- Joins a brass wheel to the next gear of a servo train and is the bearing for both itself and that wheel.
- Runs on a fixed, hardened 1.5 mm axle between a plastic boss (datum, 0) and a bush face at 5.9 mm.
- The brass wheel's web lies at 0.1 to 2.0 mm. Its hole can be cut to suit. 0.28 N·m must pass at stall, in both directions.
- Drives a 36-tooth bronze wheel, module 0.4, 25°, shift −0.15, axis 9.2 mm away, at 3.2 to 5.7 mm. Reduction 3.6:1.
- Up to about 690 rpm, greased.
- 300,000 needed yearly.

At 3.6:1 against 36 teeth this is a 10-tooth pinion, and 0.28 N·m on its 2 mm pitch radius is 140 N on a tooth. That calls for hardened steel. The 25° angle with a shift of +0.15 keeps ten teeth free of undercut, which 20° would not.

The blank is turned in two steps: 4.3 mm over the lowest 1.9 mm, then the full 4.9 mm. One pass of the hob cuts both, so the stub has the same teeth, only shorter. The wheel presses on these teeth and stops against the full ones above, with no key.

The piece is 5.7 mm long and leaves 0.2 mm of end float. Its full length runs on the axle, which steadies the wheel. The bore is 1.53 mm, which allows for hardening. The ends are chamfered, and the case is kept thin for such small teeth.

The part in FreeCAD (millimetres):

```python
"""Second pinion. z = 0 is its lower end, 0.1 mm above the boss that is the brief's datum.

GEAR_2_Z, PINION_2_Z and TRAIN_TOP are heights above the underside of the servo's bottom cover.
"""

import math
import FreeCAD as App
import Part
from FreeCAD import Vector

PINION_2 = (0.4, 10, 0.15, 25, 0.02)
STUB_2 = (4.3, 3.5)
EDGE_BREAK, MOUTH = 0.15, 0.05  # chamfers at small edges, and at the pinions' bores
FAR_AXLE_D = 1.5
RUNNING = 0.03
FAR_BORE = FAR_AXLE_D + RUNNING
GEAR_2_Z = 27.7
HAT_H = 5.7
HAT_WEB = 1.9
PINION_2_Z = GEAR_2_Z + HAT_H - HAT_WEB
TRAIN_TOP = 37.2


def tip_d(gear):
    module, teeth, shift = gear[:3]
    return module * (teeth + 2 + 2 * shift)


def root_d(gear):
    module, teeth, shift = gear[:3]
    return module * (teeth - 2.5 + 2 * shift)


def polar(radius, angle):
    return Vector(radius * math.cos(angle), radius * math.sin(angle), 0)


def flank(gear, inner_d, outer_d):
    """(radius, half the tooth's angle) up the involute, between two diameters."""
    module, teeth, shift, pressure_angle, thinned = gear
    alpha = math.radians(pressure_angle)
    base = module * teeth * math.cos(alpha) / 2
    at_base = (math.pi / 2 + 2 * shift * math.tan(alpha) - thinned / module) / teeth + math.tan(alpha) - alpha
    start = max(base, inner_d / 2)
    radii = [start + (outer_d / 2 - start) * k / 2 for k in range(3)]
    return [(r, at_base - math.tan(math.acos(base / r)) + math.acos(base / r)) for r in radii]


def toothed(gear, outer_d):
    """The outline of a spur gear, with a tooth on +x."""
    inner_d = root_d(gear)
    side, step = flank(gear, inner_d, outer_d), 2 * math.pi / gear[1]
    foot, tip = side[0][1], side[-1][1]
    edges = []
    for k in range(gear[1]):
        mid = k * step
        up = [polar(r, mid - a) for r, a in side]
        down = [polar(r, mid + a) for r, a in reversed(side)]
        radial = side[0][0] > inner_d / 2
        if radial:
            edges.append(Part.LineSegment(polar(inner_d / 2, mid - foot), up[0]).toShape())
        edges.append(Part.Arc(*up).toShape())
        edges.append(Part.Arc(*[polar(outer_d / 2, mid + a) for a in (-tip, 0, tip)]).toShape())
        edges.append(Part.Arc(*down).toShape())
        if radial:
            edges.append(Part.LineSegment(down[-1], polar(inner_d / 2, mid + foot)).toShape())
        edges.append(Part.Arc(*[polar(inner_d / 2, mid + a) for a in (foot, step / 2, step - foot)]).toShape())
    return Part.Face(Part.Wire(edges))


def section(points):
    """Half a round body as (diameter, z) corners, on +y: a gap between teeth, so the seam splits none."""
    corners = [Vector(0, d / 2, z) for d, z in points]
    return Part.Face(Part.makePolygon(corners + corners[:1]))


def pinion_outline(gear, length, stub, stub_l):
    """(diameter, z) along a pinion's blank, the stub lowest."""
    tip, c = tip_d(gear), EDGE_BREAK
    low = [(stub[0] - 2 * c, 0), (stub[0], c), (stub[0], stub_l), (tip, stub_l)]
    return [*low, (tip, length - c), (tip - 2 * c, length)]


gear = PINION_2
length = TRAIN_TOP - PINION_2_Z
bore = FAR_BORE
stub = STUB_2
stub_l = HAT_WEB

blank = section([
    (bore, MOUTH),
    (bore + 2 * MOUTH, 0),
    *pinion_outline(gear, length, stub, stub_l),
    (bore + 2 * MOUTH, length),
    (bore, length - MOUTH),
]).revolve(Vector(0, 0, 0), Vector(0, 0, 1), 360)
teeth = toothed(gear, tip_d(gear) + 0.02).extrude(Vector(0, 0, length))

result = blank.common(teeth)
Part.show(result)
```
